- Presses a multirotor's top deck down on an arm clamp, and must be tightened and undone with bare fingers.
- Sits on an M3 stud, which stands 8 mm above the deck and has a nylon locking patch at that end.
- The deck is 2.5 mm phenolic laminate, with a 3.4 mm hole round the stud.
- A radio 12 mm high stands on the deck; its nearest corner is 11.6 mm from the stud's axis.
- Clamping force wanted: about 500 N.
- Handled outdoors in dry weather, sometimes with cold hands.
- 200 a year.

For 500 N an M3 thread needs about 0.2 x 3 mm x 500 N = 0.3 N m, and the stud's locking patch can add some 0.4 N m while it is new. On a smooth 15 mm head those 0.7 N m would be 47 N from finger and thumb, and at a friction of 0.5 they would have to pinch it with 93 N, which cold hands cannot manage. So the head is 20 mm across, with six scallops 2 mm deep round its rim. Thumb and two fingers turn it with some 25 N each, and it still passes the radio's corner by 1.6 mm.

Down on the deck, those 1.6 mm to the radio would leave no room for fingers. So the nut stands on a slim stem, and the head widens to its full 20 mm only at 12 mm, level with the radio's top. The full width runs to 18 mm, which gives 6 mm to hold, and a 1 mm chamfer ends the nut at 19 mm.

The stem is 9 mm across. Less its chamfer and the deck's hole, it bears on 44 mm², or 11 MPa, which the laminate takes without a washer.

The M3 thread is 10 mm deep, so the stud's 8 mm cannot bottom before the nut clamps. The hole is blind, and the closed top covers the stud's end. It is turned from aluminium bar, and the scallops are milled along it with an 8 mm cutter.

The model, in FreeCAD:

```python
"""Thumb nut."""

import math

import FreeCAD as App
import Part
from FreeCAD import Vector

PITCH = {2.5: 0.45, 3: 0.5, 4: 0.7, 5: 0.8, 6: 1, 12: 1}
RUN_OUT = 2.5  # a blind tapped hole is drilled so much deeper than its thread
LEAD_IN = 0.4
POST_THREAD = 10
THUMB_NUT = (9, 11, 20, 19)  # stem; a height in its flare, which runs from 2 mm below that to 1 mm above; head; whole height
SCALLOPS, SCALLOP_DEPTH, SCALLOP_R = 6, 2, 4  # finger grips round the head's rim


def half_section(corners):
    """The section (r, z) of a round piece; a corner's third number is its chamfer."""
    points = []
    for a, b, c in zip(corners[-1:] + corners[:-1], corners, corners[1:] + corners[:1]):
        at = Vector(b[0], 0, b[1])
        if len(b) > 2:
            for n in (a, c):
                points.append(at + (Vector(n[0], 0, n[1]) - at).normalize() * b[2])
        else:
            points.append(at)
    return Part.Face(Part.makePolygon(points + points[:1]))


def tapped(shape, d, depth):
    """Cut a blind tapped hole up from the origin."""
    shape = shape.cut(Part.makeCylinder(d / 2, depth))
    return shape.cut(Part.makeCylinder((d - PITCH[d]) / 2, depth + RUN_OUT))


stem, neck, head, height = THUMB_NUT
section = half_section([(0, 0), (stem / 2, 0, LEAD_IN), (stem / 2, neck - 2), (head / 2, neck + 1), (head / 2, height, 1), (0, height)])
nut = section.revolve(Vector(0, 0, 0), Vector(0, 0, 1), 360)

scallop_centre = head / 2 - SCALLOP_DEPTH + SCALLOP_R  # the cutter passes clear of the stem
for i in range(SCALLOPS):
    angle = 2 * math.pi * i / SCALLOPS
    base = Vector(scallop_centre * math.cos(angle), scallop_centre * math.sin(angle), -height)
    nut = nut.cut(Part.makeCylinder(SCALLOP_R, 3 * height, base))

nut = tapped(nut, 3, POST_THREAD)

result = nut
Part.show(result)
```
